Four of these stand between a steel shoe rack and the hall floor, 120,000 a year in all.

The leg is a round tube, 16.16 mm over its paint, with a 1 mm wall and an open end, sawn square. The cap has to cover that cut edge, keep mop water out of the tube and stay on when the rack is lifted or dragged. It goes on at the factory, by hand or in a simple press, after the paint is baked.

With every shelf at its proof load, one foot carries about 80 N. The floor may be wood, tile or vinyl and mustn't be scratched. Keep the cap within 25 mm across and 25 mm tall, so that it doesn't catch the broom.

A soft cup that stretches over the leg needs no glue or screw. I mould it in black TPE, which also spares the floor; the volume easily carries a tool.

The bore is 15.8 mm, 0.36 mm under the painted leg, and straight, so it grips along its whole depth. A 0.5 mm chamfer at the mouth starts the tube. The leg stops on a floor 2.5 mm thick, which closes the open end. There 80 N on 47 mm2 of tube edge is 1.7 MPa; whether the edge cuts in over the years has to be tested.

Outside, the cap is 20 mm across at the rim and 17 mm tall. One degree of draft lets it leave the mould and keeps the side wall near 2 mm. The heel is rounded to 3 mm, so it rides over joints in the floor when the rack is dragged.

The part in OpenSCAD (millimetres):

```openscad
// Foot cap. A soft cup with a straight gripping bore; the leg stands on its floor.

$fn = 96;

CAP_D = 20;
CAP_H = 17;
CAP_HEEL_R = 3;
CAP_RIM_R = 0.5;
CAP_DRAFT = 1;
CAP_FLOOR = 2.5;
CAP_BORE = 15.8;  // stretches over the coated 16 mm tube
CAP_LEAD_IN = 0.5;

base_r = CAP_D / 2 - CAP_H * tan(CAP_DRAFT);

// x of the centre of an arc of radius r, at height z, that touches the drafted wall
function arc_x(r, z) = base_r + z * tan(CAP_DRAFT) - r / cos(CAP_DRAFT);

function arc(x, y, r, from, to, steps = 24) =
    [for (i = [0 : steps])
        let (a = from + (to - from) * i / steps)
        [x + r * cos(a), y + r * sin(a)]];

module cap() {
    heel_z = CAP_HEEL_R;
    rim_z = CAP_H - CAP_RIM_R;

    rotate_extrude()
        polygon(concat(
            [[0, 0]],
            arc(arc_x(CAP_HEEL_R, heel_z), heel_z, CAP_HEEL_R, -90, -CAP_DRAFT),
            arc(arc_x(CAP_RIM_R, rim_z), rim_z, CAP_RIM_R, -CAP_DRAFT, 90),
            [
                [CAP_BORE / 2 + CAP_LEAD_IN, CAP_H],
                [CAP_BORE / 2, CAP_H - CAP_LEAD_IN],
                [CAP_BORE / 2, CAP_FLOOR],
                [0, CAP_FLOOR]
            ]
        ));
}

cap();
```
